- The pivot on which a cam swings in the hip pod of a walking exoskeleton.
- Distances run outward from the body-side face of the aluminium base.
- Base: 8 mm bore up to 7.1 mm, with a recess 10.25 wide and 1 deep at its mouth. A bracket closes over this face, so nothing may stand proud.
- Cam: two PTFE-lined bushes of 8 mm bore, at 7.3 to 14.8 and 17 to 24.5.
- Steadying plate: 8 mm bore, at 24.7 to 26.7. A cover begins at 30.
- It goes in from the body side, through the cam already in place, and must neither turn nor creep out.
- Load: up to 360 N across it at 17.5 mm, swinging with each stride, 3.3 million times.
- Greased.
- 20,000 a year.

Strength hardly matters here. With 360 N between base and plate the bending moment is about 1.5 N m, or 31 MPa in an 8 mm shaft. Friction does matter, since it takes torque from the wearer: at 4 mm radius and a coefficient of 0.1 it costs 0.14 N m, so I go no thicker.

The shaft has two diameters. From the head to 6.8 mm it measures 8.04, a press fit in the base. The rest is 7.97, so it passes freely through the bushes, runs in them with 0.03 mm of play and slips into the plate. A head 10 mm across and 1 mm thick stops the press stroke and fills the recess flush. At 27.5 mm long, the full diameter just spans the plate, and the pointed end finds its bore.

Heading forms the blank with almost no waste. The lining wants a hard, smooth partner, so 16MnCr5 is case-hardened, then both diameters are ground in one plunge.

The model, in CadQuery:

```python
"""Shaft, built outward from the base's body-side face at z = 0. SEAT_Z, UNDER_ARM_Z (the end of the base's bore) and SHAFT_Z (that face) count from a level 12 mm further out."""

import cadquery as cq

SEAT_Z = -10
PILOT_H = 2
UNDER_ARM_Z = -4.9
SHAFT_D = 8
SHAFT_L = 27.5
SHAFT_Z = SEAT_Z - PILOT_H
SHAFT_SEAT_D, SHAFT_JOURNAL_D = SHAFT_D + 0.04, SHAFT_D - 0.03  # pressed into the base; running in the bushes and a slip fit in the retaining plate
SHAFT_HEAD_D, SHAFT_HEAD_T, SHAFT_POINT = 10, 1, 1


def shaft_profile(stock=0):
    """Radius and height, from the head to the point; with stock for the grinder on seat and journal."""
    head, seat, journal, step = SHAFT_HEAD_D / 2, SHAFT_SEAT_D / 2 + stock, SHAFT_JOURNAL_D / 2 + stock, UNDER_ARM_Z - SHAFT_Z - 0.3
    return [(0, 0), (head - 0.3, 0), (head, 0.3), (head, SHAFT_HEAD_T), (seat, SHAFT_HEAD_T), (seat, step), (journal, step + 0.2),
            (journal, SHAFT_L - SHAFT_POINT + 0.2), (SHAFT_JOURNAL_D / 2 - SHAFT_POINT / 2, SHAFT_L), (0, SHAFT_L)]


result = cq.Workplane("XZ").polyline(shaft_profile()).close().revolve(360, (0, 0, 0), (0, 1, 0))
```
